This part carries a pump motor under the roof of a sealed box and lets its shaft out into pool water. Datum: the roof's inner face on the shaft axis, z up.

- Roof: a hole of 26.2 mm up to z 8, where a collar of 35 mm ends. From below, a recess 30 mm across and 3.2 deep takes an O-ring of 26 x 2.5.
- A 3.8 mm peg hangs 3 mm down from the roof, 24 mm off the axis.
- Motor: 60 mm across, 780 g, pilot 22 x 2.5 mm, four M4 holes on a 40 mm circle, shaft 8 mm.
- Two lip seals of 8 x 16 x 7 mm.
- A propeller hub turns from z 23.5 upward.
- Inside the box, 70 mm across is free.
- The motor loses about 22 W, which should leave through this part.
- Chlorinated water, 0.3 bar. 20,000 a year.

Heat settles the material. The thinnest section, between 22.7 and 16 mm diameter, is 204 mm². Over 15 mm of aluminium, 22 W needs a difference of only about 10 K; plastic would block it. Hard anodising protects the metal from chlorine.

The part is round, so it is turned from bar. A 58 mm flange, 4 mm thick, bears on the roof from inside. A 26 mm neck fills the hole and squeezes the O-ring by a fifth. Above it an M25 x 1.5 thread takes a nut on the collar, with a relief where the thread ends. A 4 mm hole in the flange fits the peg, so the nose can't turn as the nut is tightened.

Four countersunk holes take the motor's screws. They lie flush under the roof, on the dry side, so none needs a seal.

The 22.1 mm pilot bore and the 16 mm seal bore are cut in one chucking, which keeps shaft and seals in line. The seals stop at a 2 mm shoulder, and the end stays 2.5 mm below the propeller.

CAD program (FreeCAD, mm):

```python
"""Pump nose. Carries the pump motor and its seals, and leads its heat through the roof into the pump's stream. The motor's screws lie inside the O-ring's
seal, on the dry side. z = 0 lies on the motor's face."""

import math

import FreeCAD as App
import Part
from FreeCAD import Vector

CLEAR = 4.5
SHAFT_D = 8
SEAL_D = 16
MOTOR_PILOT_D, MOTOR_PILOT_H = 22, 2.5
PUMP_PCD = 40
PUMP_FLANGE_D, PUMP_FLANGE_T, PUMP_NECK_D, PUMP_NECK_Z, PUMP_NOSE_L, PUMP_NOSE_END = 58, 4, 26, 9, 25, 2
PUMP_THREAD = (25, 1.5)
PUMP_RELIEF = (22.7, 2.65)
PUMP_PEG, PUMP_PEG_R, COUNTERSINK_D = 4, 24, 9.2


def half_section(*points):
    """Half the section of a round piece, as (radius, z)."""
    corners = [Vector(r, 0, z) for r, z in points]
    return Part.Face(Part.makePolygon(corners + corners[:1]))


PUMP_NOSE_BORE = [(MOTOR_PILOT_D / 2 + 0.55, 0), (MOTOR_PILOT_D / 2 + 0.05, 0.5), (MOTOR_PILOT_D / 2 + 0.05, MOTOR_PILOT_H + 0.5), (SEAL_D / 2 + 0.5, MOTOR_PILOT_H + 0.5), (SEAL_D / 2, MOTOR_PILOT_H + 2),
                  (SEAL_D / 2, PUMP_NOSE_L - PUMP_NOSE_END)]
PUMP_NOSE_HOLE_D = SHAFT_D + 2

flange, neck, male, (relief, wide) = PUMP_FLANGE_D / 2, PUMP_NECK_D / 2, PUMP_THREAD[0] / 2, PUMP_RELIEF
outside = [(flange, 0), (flange, PUMP_FLANGE_T), (neck, PUMP_FLANGE_T), (neck, PUMP_NECK_Z - 0.5), (neck - 0.5, PUMP_NECK_Z), (relief / 2, PUMP_NECK_Z), (relief / 2, PUMP_NECK_Z + wide), (male, PUMP_NECK_Z + wide),
           (male, PUMP_NOSE_L - 1), (male - 1, PUMP_NOSE_L)]
section = half_section(*outside, (PUMP_NOSE_HOLE_D / 2, PUMP_NOSE_L), (PUMP_NOSE_HOLE_D / 2, PUMP_NOSE_BORE[-1][1]), *PUMP_NOSE_BORE[::-1])
nose = section.revolve(Vector(0, 0, 0), Vector(0, 0, 1), 360)

for angle in (45, 135, 225, 315):
    x = PUMP_PCD / 2 * math.cos(math.radians(angle))
    y = PUMP_PCD / 2 * math.sin(math.radians(angle))
    nose = nose.cut(Part.makeCylinder(CLEAR / 2, PUMP_FLANGE_T + 2, Vector(x, y, -1)))
    # 90 degree countersink, as deep as its radius
    nose = nose.cut(Part.makeCone(COUNTERSINK_D / 2, 0, COUNTERSINK_D / 2, Vector(x, y, PUMP_FLANGE_T), Vector(0, 0, -1)))
nose = nose.cut(Part.makeCylinder(PUMP_PEG / 2, PUMP_FLANGE_T + 2, Vector(PUMP_PEG_R, 0, -1)))

result = nose
Part.show(result)
```
